- 4,000 a year: four in each truck winch, two in aluminium housings and two in the iron drum.
- Carries a hardened, ground shaft, Ø39.9, at up to 28 rpm.
- Seats: blind or stepped bores Ø48, 22 mm deep from the face.
- Side load up to 27 kN while turning, and 38 kN at rest; it pulls level.
- End thrust up to 5 kN, from a flat steel or bronze face that runs 3 mm in front of the seat's face.
- Grease or oil. In one housing grease comes from above, through a 9 mm hole centred 14.5 mm behind the seat's face.
- All four places take the same part.

The worst running load is 27 kN on 40 × 24 mm, or 28 MPa, at only 3.5 m/min. A plain bushing of phosphor bronze bears that and needs less room than a rolling bearing. A 3 mm flange, 56 mm across, takes the end thrust at about 4 MPa.

It is turned from bar or tube. The outside is 48.08 mm, for a press fit, with a taper to start it. Pressing closes the bore by about 0.04 mm in aluminium and 0.07 mm in iron. I bore it to 40.1 mm, which leaves 0.13 to 0.16 mm on the shaft with no reaming after assembly.

Two grooves, 3 mm wide and about 1 mm deep, run the whole length to spread the grease. In the housings they go above and below, as the load is level. In the drum they turn with it and pass through the line of the load, but the shaft turns along under load, so nothing slides there: 38 kN on 37 × 24 mm is 43 MPa at rest, which the bronze bears. A 2.5 mm hole in each, 14.5 mm behind the flange, meets the grease passage, so either groove may be on top.

CAD program (CadQuery, mm):

```python
"""Bushing. A hole in each groove; in the clutch housing the upper one is pressed in under the grease passage."""

import cadquery as cq

SHAFT_D = 40
PRESS_FIT = 0.08
BUSH_D = 48
BUSH_L = 24
BUSH_FLANGE_D = 56
BUSH_FLANGE_T = 3
BUSH_BORE = SHAFT_D + 0.1  # pressing in closes it by 0.04 in aluminium and 0.07 in iron
LUBE_W, LUBE_DEPTH = 3, 1  # grooves for grease and oil
SHELL_BOSS = 59.5
NIPPLE_AT = 74
BUSH_FEED = SHELL_BOSS - NIPPLE_AT


def bushing_outside(length):
    """The (radius, z) points from the small end to the flange, whose underside is z = 0."""
    r, end = (BUSH_D + PRESS_FIT) / 2, BUSH_FLANGE_T - length
    return [(r - 0.5, end), (r, end + 1), (r, 0), (BUSH_FLANGE_D / 2, 0)]


def flanged_bushing(length):
    """Two grooves along the bore spread the grease or oil; in the housings they lie above and below, away from the rope's pull; in the drum they turn with it."""
    return (
        cq.Workplane("XZ")
        .polyline([(BUSH_BORE / 2, BUSH_FLANGE_T - length), *bushing_outside(length), (BUSH_FLANGE_D / 2, BUSH_FLANGE_T), (BUSH_BORE / 2, BUSH_FLANGE_T)])
        .close()
        .revolve(360, (0, 0), (0, 1))
        .cut(cq.Workplane("XY").box(LUBE_W, SHAFT_D + 2 * LUBE_DEPTH, 2 * length))
    )


feed_holes = (
    cq.Workplane("XZ", origin=(0, 0, BUSH_FEED))
    .circle(LUBE_W / 2 - 0.25)
    .extrude(BUSH_FLANGE_D, both=True)
)

result = flanged_bushing(BUSH_L).cut(feed_holes)
```
